Please design the sunshade round a solar wing's drive where it comes out of the satellite's wall. Ten a year, two on each satellite.

All heights are from the wall's outer face, all radii from the drive's axis. The drive's fixed flange is 90 mm in radius, and its screw heads end at 14 mm. Above it a neck of 40 mm radius rises to 56 mm. The turning output flange, 55 mm in radius, lies between 60 and 72 mm, and a wing bracket sweeps round above that.

The shade goes on after the drive, over the output flange. It sits on a flat ring of 195 to 235 mm radius whose top is at 2 mm. Three M4 inserts lie under the ring at 207 mm radius, evenly spaced. Stay below 60 mm. Launch gives 20 g; afterwards it sees vacuum and full Sun.

The shade is round and shallow, so I spin it from 1 mm 5052-H32 over a simple mandrel, then trim and drill it.

It is a flat-topped pan. The central hole has a 60 mm radius, which passes the 55 mm output flange with 5 mm to spare. The underside of the top lies 34 mm above the wall: 20 mm over the screw heads and well below the turning parts.

The side flares from 190 to 198 mm over its 32 mm height, so it leaves the mandrel freely, and ends in a flat rim out to 214 mm. The rim rests on the ring and has three 4.5 mm holes at 207 mm.

It weighs about 0.44 kg. At 20 g that is 86 N, or 29 N a screw, so three are enough.

The model, in build123d:

```python
"""Hub shield, drawn upside down: the underside of its top lies at z = 0 and the rim's seat at z = 32, so z is 34 less the height above the wall."""

import math
from functools import cache
from build123d import *

HUB_R = 190
HUB_H = 32
CAP_T = 1
HUB_PCR = 207
UP = (Align.CENTER, Align.CENTER, Align.MIN)
CLEAR = {3: 3.4, 4: 4.5, 5: 5.5, 6: 6.6, 8: 9}
PLUS_Z = (0, 0, 1)
MINUS_Z = (0, 0, -1)


def sin(a):
    return math.sin(math.radians(a))


def cos(a):
    return math.cos(math.radians(a))


def circle(r, count, z=0, first=0):
    return [(r * cos(first + 360 * k / count), r * sin(first + 360 * k / count), z) for k in range(count)]


def outline(points):
    """A closed sketch; a corner's third number is its radius or, if negative, its chamfer."""
    flat = [p[:2] for p in points]
    if sum(a[0] * b[1] - a[1] * b[0] for a, b in zip(flat, flat[1:] + flat[:1])) < 0:
        flat.reverse()
    with BuildSketch() as sketch:
        Polygon(*flat, align=None)
        for x, y, size in (p for p in points if len(p) == 3):
            corner = sketch.vertices().sort_by_distance((x, y, 0))[0]
            if size > 0:
                fillet(corner, size)
            else:
                chamfer(corner, -size)
    return sketch.sketch


def strip(line, t, r):
    """The corners of a sheet of thickness t that lies to the right of a line, bent with inner radius r."""
    ways = [(Vector(b) - Vector(a)).normalized() for a, b in zip(line, line[1:])]
    near, far = [], []
    for point, a, b in zip(line, ways[:1] + ways, ways + ways[-1:]):
        out = Vector(a.Y + b.Y, -a.X - b.X) * (t / (1 + a.dot(b)))
        turn = a.cross(b).Z
        radii = ((), ()) if abs(turn) < 1e-6 else ((r,), (r + t,)) if turn > 0 else ((r + t,), (r,))
        near.append((*point, *radii[0]))
        far.append((point[0] + out.X, point[1] + out.Y, *radii[1]))
    return near + far[::-1]


def boss(d, length, feet=((0, 0, 0),), way=PLUS_Z, mode=Mode.ADD):
    with Locations(*[Plane(origin=foot, z_dir=way).location for foot in feet]):
        Cylinder(d / 2, length, align=UP, mode=mode)


def bore(d, depth, mouths=((0, 0, 0),), way=PLUS_Z):
    boss(d, depth, mouths, way, Mode.SUBTRACT)


def spin(profile, mode=Mode.ADD):
    revolve(Plane.XZ * outline(profile), Axis.Z, mode=mode)


def spun(line, t):
    """The section of a sheet spun over a mandrel of that line."""
    return strip(line, t, 2 * t)


HUB_SHIELD = [(60, 0), (HUB_R, 0), (HUB_R + 8, HUB_H), (HUB_R + 24, HUB_H)]


@cache
def make_hub_shield():
    with BuildPart() as shield:
        spin(spun(HUB_SHIELD, CAP_T))
        bore(CLEAR[4], CAP_T, circle(HUB_PCR, 3, HUB_H), MINUS_Z)
    return shield.part


result = make_hub_shield()
```
